This part carries a rubber bellows, or later a flat cup, on the metal spigot of a vacuum gripper, airtight at 60 kPa below atmosphere and without glue or clamps. Heights run from the flat metal face, 21.8 mm across, on which it stands. The spigot is 13 mm in diameter up to 2.3 mm, then 11.2 mm up to a square-backed 12.4 mm barb at 6.2 mm, and tapers to its tip at 8 mm, where air enters. The bellows' flat shoulder, 31 mm across, lies at 10 mm. Below it hangs a rubber sleeve of 25.4 mm outside and 22.4 mm bore, 2.5 mm long, with a 27.2 mm barb that starts 1 mm under the shoulder. A bag pulls with up to 26 N. Yearly need: 20,000.

Both joints have to stretch over a barb and then seal, so the part itself is rubbery: TPE of 80 to 87 Shore A, injection moulded without a split so that no seam crosses a seal.

The lower bore is 10.8 mm, 0.2 mm a side under the shank, with a rounded rib that narrows it to about 10 mm and makes the seal. Its floor lies at 6.0 mm, so the spigot's barb has 0.2 mm to snap past.

At the top an inward bead of 24 mm bore grips the 25.4 mm sleeve. The bead is 1.2 mm high for a 1.0 mm gap, which pulls the bellows' shoulder down without play. Behind it a 27.1 mm groove takes the squeezed barb. To leave the mould the bead must stretch 13% over the core that forms this groove, so its back slopes at 30 degrees.

Six ribs round the spigot end 0.2 mm below its tip, so a flat cup must hold film off the tip itself.

CAD program (build123d, mm):

```python
"""Support."""

from math import radians, tan
from build123d import *

LEAD_IN = 0.3
CORNER_R, EDGE_R = 0.2, 0.5
DRAFT = 1.5  # degrees
GRIP = 0.2  # a side, of rubber on the spigot
LATCH_PLAY = 0.2  # behind the spigot's barb, so that it snaps home within the mould's tolerance
PILOT_D, PILOT_L = 13, 2.3
SHANK_D = 11.2
BARB_AT = 6.2
NECK_D, NECK_H, NECK_BLEND = 19.4, 4, 1
SKIRT_D, SKIRT_AT, SKIRT_EDGE = 31, 7.2, 1.7
SUPPORT_H, TOP_D = 10, 29.6  # the bellows' shoulder lies flat here; slides can't form a lap down to the skirt's edge
BEAD_BORE, BEAD_H, BEAD_LEAD = 24, 1.2, 0.7  # an inward bead, which grips the bellows' mouth
BEAD_BACK = 30  # degrees off square: it slides off polished steel, and locks on dry rubber
GROOVE_D = 27.6  # behind the bead, for the mouth's barb
DISH_D, DISH_AT = 25, 7.2
WELL_D, WELL_FLOOR_D = 18.4, 16  # round the spigot's barb
SEAL_RIB, SEAL_RIB_W, SEAL_RIB_AT, SEAL_RIB_R = 0.5, 1.8, 4.2, 0.8  # in the bore; the spigot stretches it 12%
RIBS, RIB_W, RIB_H, RIB_FROM_D, RIB_TO_D = 6, 1.1, 1.8, 13.6, 19
FLOOR_AT = BARB_AT - LATCH_PLAY


def slope(degrees):
    return tan(radians(degrees))


def section(*corners, plane=Plane.XZ):
    """A section through corners (r, z); a third number rounds that corner."""
    with BuildSketch() as sketch:
        Polygon(*[corner[:2] for corner in corners], align=None)
        for r, z, radius in (corner for corner in corners if len(corner) == 3):
            fillet(sketch.vertices().sort_by_distance((r, z, 0))[0], radius)
    return plane * sketch.sketch


bore, pilot, mouth = SHANK_D / 2 - GRIP, PILOT_D / 2, 2 * LEAD_IN
bead, bead_at = BEAD_BORE / 2, SUPPORT_H - BEAD_H
groove_at = bead_at - (GROOVE_D - BEAD_BORE) / 2 * slope(BEAD_BACK)
with BuildPart() as support:
    # Neck, skirt, bead, groove, dish and stepped bore
    revolve(section(
        (pilot + mouth, 0), (NECK_D / 2, 0, EDGE_R), (NECK_D / 2 + NECK_H * slope(DRAFT), NECK_H, NECK_BLEND),
        (SKIRT_D / 2, SKIRT_AT, EDGE_R), (SKIRT_D / 2, SKIRT_AT + SKIRT_EDGE, EDGE_R), (TOP_D / 2, SUPPORT_H, EDGE_R),
        (bead + BEAD_LEAD, SUPPORT_H, LEAD_IN), (bead, SUPPORT_H - BEAD_LEAD, EDGE_R), (bead, bead_at, LEAD_IN),
        (GROOVE_D / 2, groove_at, CORNER_R), (DISH_D / 2, DISH_AT, EDGE_R), (WELL_D / 2, DISH_AT, EDGE_R), (WELL_FLOOR_D / 2, FLOOR_AT, EDGE_R),
        (bore + (FLOOR_AT - SEAL_RIB_AT) * slope(DRAFT), FLOOR_AT),
        (bore, SEAL_RIB_AT + SEAL_RIB_W / 2), (bore - SEAL_RIB, SEAL_RIB_AT, SEAL_RIB_R), (bore, SEAL_RIB_AT - SEAL_RIB_W / 2),
        (bore, PILOT_L + mouth), (bore + mouth, PILOT_L),
        (pilot, PILOT_L), (pilot + PILOT_L * slope(DRAFT), LEAD_IN)), Axis.Z)
    # Ribs, rooted in the floor of the well
    with BuildSketch(Plane.XY.offset(FLOOR_AT - EDGE_R)):
        with PolarLocations((RIB_FROM_D + RIB_TO_D) / 4, RIBS):
            SlotOverall((RIB_TO_D - RIB_FROM_D) / 2, RIB_W)
    extrude(amount=RIB_H + EDGE_R, taper=DRAFT)

result = support.part
```
